This pinion takes a servo motor's torque to the large gear that rolls a robot's forearm. Heights count from the motor's flange face.

- Motor shaft: 22 mm across, from a shoulder at 13 to its end at 50. Key 6 × 6 × 20, centred at 38. M6 thread in the end.
- An M6 screw, its head 6 high, and a washer 28 across and 4 thick hold the pinion on the shaft.
- Mating gear: module 2, 86 teeth, 20° pressure angle, face from 42 to 60, at 108 mm centre distance.
- Room: a bore 53 mm across with its floor at 66.
- Torque 28 N m peak, speed up to 2,700 rpm, both ways, in grease.
- 300 a year.

The centre distance leaves no choice of tooth count: 2 × 108 / 2 - 86 = 22 teeth. The tips are then 48 mm across and clear the room by 2.5 mm.

At 28 N m the teeth push with 28 / 0.022 = 1270 N, and reverse often. 16MnCr5 is hobbed and then case-hardened, which gives a hard flank on a tough core. The bore is ground afterwards, so that the teeth run true.

The teeth are 20 mm wide, from 41 to 61, and overlap the gear by 1 mm at each end. A plain neck, 36 across, reaches down to the shaft's shoulder and gives the key its full length. It leaves 18 - 14.1 = 3.9 mm over the keyway's corners.

The washer seat lies at 50.5, half a millimetre beyond the shaft's end, so the washer clamps the pinion and not the shaft. It is sunk 10.5 mm into the toothed end, which hides washer and screw head.

CAD program (build123d, mm):

```python
"""Roll pinion."""

import math
from typing import NamedTuple
from build123d import *

LEAD_IN = 0.8  # chamfer on the bore's mouth and the neck's edge at the shaft's shoulder, and on both ends of the teeth
PLAY = 0.04


def polar(r, angle, centre=(0, 0)):
    return centre[0] + r * math.cos(math.radians(angle)), centre[1] + r * math.sin(math.radians(angle))


def corners(u, v, centre=(0, 0)):
    return [(centre[0] + a * u, centre[1] + b * v) for a, b in ((1, 1), (-1, 1), (-1, -1), (1, -1))]


class Key(NamedTuple):
    """A shaft's diameter and its DIN 6885 A key."""
    shaft: float
    width: float
    height: float
    length: float
    sunk: float  # depth of the keyway in the shaft
    hub: float  # depth of the keyway in the hub
    screw: int  # thread in the shaft's end
    washer: tuple  # diameter and thickness of the washer there


SMALL_KEY = Key(22, 6, 6, 20, 3.5, 2.8, 6, (28, 4))
NIP = 0.5  # a shaft ends so far inside its hub, so that the washer clamps


class Ring(NamedTuple):
    """A bearing or a DIN 3760 lip seal."""
    bore: float
    outside: float
    width: float

    @property
    def tight(self):
        """The interference of the bearing's ring that turns, m5 or N7. The ring that stands slides, H7 or g6."""
        return 0.016 if self.bore < 50 else 0.028

    @property
    def shaft_r(self):
        return (self.bore + self.tight) / 2

    @property
    def seat_r(self):
        return self.outside / 2 + PLAY / 4


THIN_BEARING = Ring(80, 100, 10)
ROLL_SEAL = Ring(50, 72, 8)


class Motor(NamedTuple):
    """A servo motor. Its flange's face is z = 0, the shaft points to +z and the terminal box to +x."""
    square: float
    flange: float
    pilot: float
    bolt_r: float
    bolt: int
    body_r: float
    stator: float  # the three lengths behind the flange's face
    brake: float
    encoder: float
    shaft: float
    key: Key
    shoulder: float
    key_at: float
    o_ring: float  # the bore of the O-ring in the flange
    box: tuple  # the terminal box: reach, width
    cap_r: float


SMALL_MOTOR = Motor(130, 12, 110, 72.5, 8, 56, 115, 160, 190, 50, SMALL_KEY, 13, 38, 118, (76, 44), 52)


class Stage(NamedTuple):
    """The spur stage in front of a hollow reducer. Heights are from the carrier's face."""
    module: float
    pinion: int
    gear: int
    angle: float  # where the motor stands
    low: float  # the gear's underside
    width: float
    bore: float
    bolts: tuple
    bearing: Ring
    motor: Motor
    motor_at: float
    seal: Ring

    @property
    def apart(self):
        return self.module * (self.pinion + self.gear) / 2

    @property
    def hub_r(self):
        return self.bolts[0] + 8

    @property
    def bearing_at(self):
        return self.low + self.width + 2

    @property
    def bearing_end(self):
        return self.bearing_at + self.bearing.width

    @property
    def seal_end(self):
        return self.bearing_end + 3 + self.seal.width


ROLL_STAGE = Stage(2, 22, 86, 115, 128, 18, 56, (68, 8, 6), THIN_BEARING, SMALL_MOTOR, 188, ROLL_SEAL)
BACKLASH = 0.1


def path(points):
    """The lines and arcs round a closed outline: (start, end) or (start, middle, end). A third number rounds its corner."""
    stops = []
    for before, corner, after in zip(points[-1:] + points[:-1], points, points[1:] + points[:1]):
        at = Vector(corner[:2])
        if len(corner) < 3 or not corner[2]:
            stops.append((at,))
            continue
        a, b = (Vector(before[:2]) - at).normalized(), (Vector(after[:2]) - at).normalized()
        half = math.acos(a.dot(b)) / 2
        run = corner[2] / math.tan(half)
        stops.append((at + a * run, at + (a + b).normalized() * (corner[2] / math.sin(half) - corner[2]), at + b * run))
    parts = []
    for stop, following in zip(stops, stops[1:] + stops[:1]):
        if len(stop) == 3:
            parts.append(stop)
        if (following[0] - stop[-1]).length > 1e-6:
            parts.append((stop[-1], following[0]))
    return parts


def outline(points, plane=Plane.XY):
    edges = [Edge.make_line(*part) if len(part) == 2 else Edge.make_three_point_arc(*part) for part in path(points)]
    return plane.location * Face(Wire(edges))


def slab(length, width, r=0, centre=(0, 0)):
    return [(*corner, r) for corner in corners(length / 2, width / 2, centre)]


def turned(profile, plane=Plane.XY):
    """The solid of a profile (radius, height) about a plane's normal."""
    return plane.location * Solid.revolve(outline(profile, Plane.XZ), 360, Axis.Z)


def inset(points, by):
    """An outline moved inward, or outward if by is negative."""
    turn = math.copysign(1, sum(p[0] * q[1] - p[1] * q[0] for p, q in zip(points, points[1:] + points[:1])))
    moved = []
    for before, corner, after in zip(points[-1:] + points[:-1], points, points[1:] + points[:1]):
        at = Vector(corner[:2])
        a, b = (at - Vector(before[:2])).normalized(), (Vector(after[:2]) - at).normalized()
        at += Vector(-(a + b).Y, (a + b).X) * (turn * by / (1 + a.dot(b)))
        rounding = corner[2] - by * math.copysign(1, turn * a.cross(b).Z) if len(corner) > 2 and corner[2] else 0
        moved.append((at.X, at.Y, max(rounding, 0.5) if rounding else 0))
    return moved


def prism(points, plane, low, high, draft=0):
    """An outline drawn out along a plane's normal; with a draft it narrows toward the second height."""
    face = outline(points, plane.offset(low))
    if draft:
        return lofted([face, outline(inset(points, abs(high - low) * math.tan(math.radians(draft))), plane.offset(high))], True)
    return Solid.extrude(face, plane.z_dir * (high - low))


def lofted(faces, ruled=False):
    return Solid.make_loft([face.outer_wire() for face in faces], ruled)


def cut(*solids):
    """Takes solids away from the part that is being built."""
    for solid in solids:
        add(solid, mode=Mode.SUBTRACT)


def broken(profile, *which, by=LEAD_IN):
    """A profile with the corners of those numbers chamfered."""
    points = []
    for k, corner in enumerate(profile):
        at = Vector(corner[:2])
        ends = [at + (Vector(other[:2]) - at).normalized() * by for other in (profile[k - 1], profile[(k + 1) % len(profile)])] if k in which else []
        points += [(end.X, end.Y) for end in ends] or [corner]
    return points


def gear_outline(module, teeth):
    """Involute teeth of 20 degrees, one of them on +x."""
    pitch = module * teeth / 2
    base, root, tip = pitch * math.cos(math.radians(20)), pitch - 1.25 * module, pitch + module

    def half(r):
        roll = [math.acos(base / max(at, base)) for at in (pitch, r)]
        return math.degrees((math.pi * module / 2 - BACKLASH) / (2 * pitch) + math.tan(roll[0]) - roll[0] - math.tan(roll[1]) + roll[1])

    start, step, edges = max(root, base), 360 / teeth, []
    flank = (start, (start + tip) / 2, tip)
    for k in range(teeth):
        for side in (1, -1):
            edges.append(Edge.make_three_point_arc(*(polar(r, k * step + side * half(r)) for r in flank)))
            if start > root:
                edges.append(Edge.make_line(*(polar(r, k * step + side * half(r)) for r in (root, start))))
        edges.append(Edge.make_three_point_arc(*(polar(tip, k * step + side * half(tip)) for side in (-1, 0, 1))))
        edges.append(Edge.make_three_point_arc(*(polar(root, k * step + angle) for angle in (half(root), step / 2, step - half(root)))))
    return Face(Wire(edges))


def hub_keyway(key, low, high):
    return prism(slab(key.shaft / 2 + key.hub, key.width, 0, ((key.shaft / 2 + key.hub) / 2, 0)), Plane.XY, low, high)


def pinion_heights(stage):
    """From the motor's face: the hub's end, the teeth's two ends and the seat of the washer."""
    return stage.motor.shoulder, stage.motor_at - stage.low - stage.width - 1, stage.motor_at - stage.low + 1, stage.motor.shaft + NIP


def pinion_profile(stage):
    hub, low, high, seat = pinion_heights(stage)
    key, tip = stage.motor.key, stage.module * (stage.pinion / 2 + 1)
    neck, sunk = math.floor(tip - 2.25 * stage.module - 1), key.washer[0] / 2 + 0.5
    return broken([(key.shaft / 2, hub), (neck, hub), (neck, low), (tip, low), (tip, high), (sunk, high), (sunk, seat), (key.shaft / 2, seat)], 0, 1, 3, 4)


def teeth_gaps(module, teeth, low, high):
    """What the hob takes out of a blank."""
    with BuildSketch(Plane.XY.offset(low)) as gaps:
        Circle(module * (teeth / 2 + 2))
        add(gear_outline(module, teeth), mode=Mode.SUBTRACT)
    return Solid.extrude(gaps.sketch.face(), (0, 0, high - low))


stage = ROLL_STAGE

hub, low, high, seat = pinion_heights(stage)
with BuildPart() as part:
    add(turned(pinion_profile(stage)))
    cut(teeth_gaps(stage.module, stage.pinion, low, high), hub_keyway(stage.motor.key, hub, seat))

result = part.part
```
